Standing on the piston of an upright 12 tonne jack, this part pushes against the press's header with up to 126 kN and slides 125 mm through the jack's top nut, which has a 35.1 mm bore and an O-ring. The piston's top lies 45 mm above the carriage when it is home, and the header's thrust plate must then stand 260 mm above the carriage, so that the return springs stay stretched. At the lower end the piston offers a pilot 16.04 mm in diameter and 16 mm long, to be pressed in; at the upper end a ring of 36 mm bore under the thrust plate keeps the part central. The upper end stays exposed to damp, oily garage air, and 4,000 are needed a year.

The length follows from the heights: 260 less 45 is 215 mm. That is about six diameters, so the ram is a stubby column and compression governs.

I make it solid, 34.9 mm in diameter, which leaves 0.2 mm in the nut and 1.1 mm in the locating ring. The highest stress is at the lower end face, where the pilot hole and the chamfers leave 623 mm²: 126,000 / 623 = 202 MPa. Quenched and tempered 42CrMo4, good for 650 MPa or more, carries that with room to spare.

The bar is turned, then ground and hard chromed 15 µm thick, because the O-ring needs a smooth surface and rust or scratches on the exposed end would wear it.

The lower end has a hole reamed to 16 mm, a press fit of 0.04 mm on the pilot. It is 18 mm deep, so the pilot does not bottom and the end face sits on the piston. The 1 mm outer chamfers lead the ram through O-ring and ring.

CAD program (CadQuery, mm):

```python
"""Ram, upright; z = 0 is its lower end face, 45 mm above the carriage when the piston is home."""

from math import radians, tan
import cadquery as cq

POINT = tan(radians(31))  # slope of a drill's point
LEAD_IN = 1
RAM_D, RAM_L, PLAY = 35, 215, 0.1  # long enough to keep the springs stretched 44 when it is home
PILOT_D = 16
PILOT_CORE = 15.5
PILOT_HOLE_L = 18

pilot_hole = (
    cq.Workplane("XZ")
    .polyline([
        (0, 0),
        (PILOT_D / 2 + LEAD_IN / 2, 0),
        (PILOT_D / 2, LEAD_IN / 2),
        (PILOT_D / 2, PILOT_HOLE_L),
        (PILOT_CORE / 2, PILOT_HOLE_L),
        (PILOT_CORE / 2, PILOT_HOLE_L + 1),
        (0, PILOT_HOLE_L + 1 + PILOT_CORE / 2 * POINT),
    ])
    .close()
    .revolve(360, (0, 0), (0, 1))
)

ram = (
    cq.Workplane("XY")
    .circle((RAM_D - PLAY) / 2)
    .extrude(RAM_L)
    .edges("%CIRCLE")
    .chamfer(LEAD_IN)
    .cut(pilot_hole)
)

result = ram
```
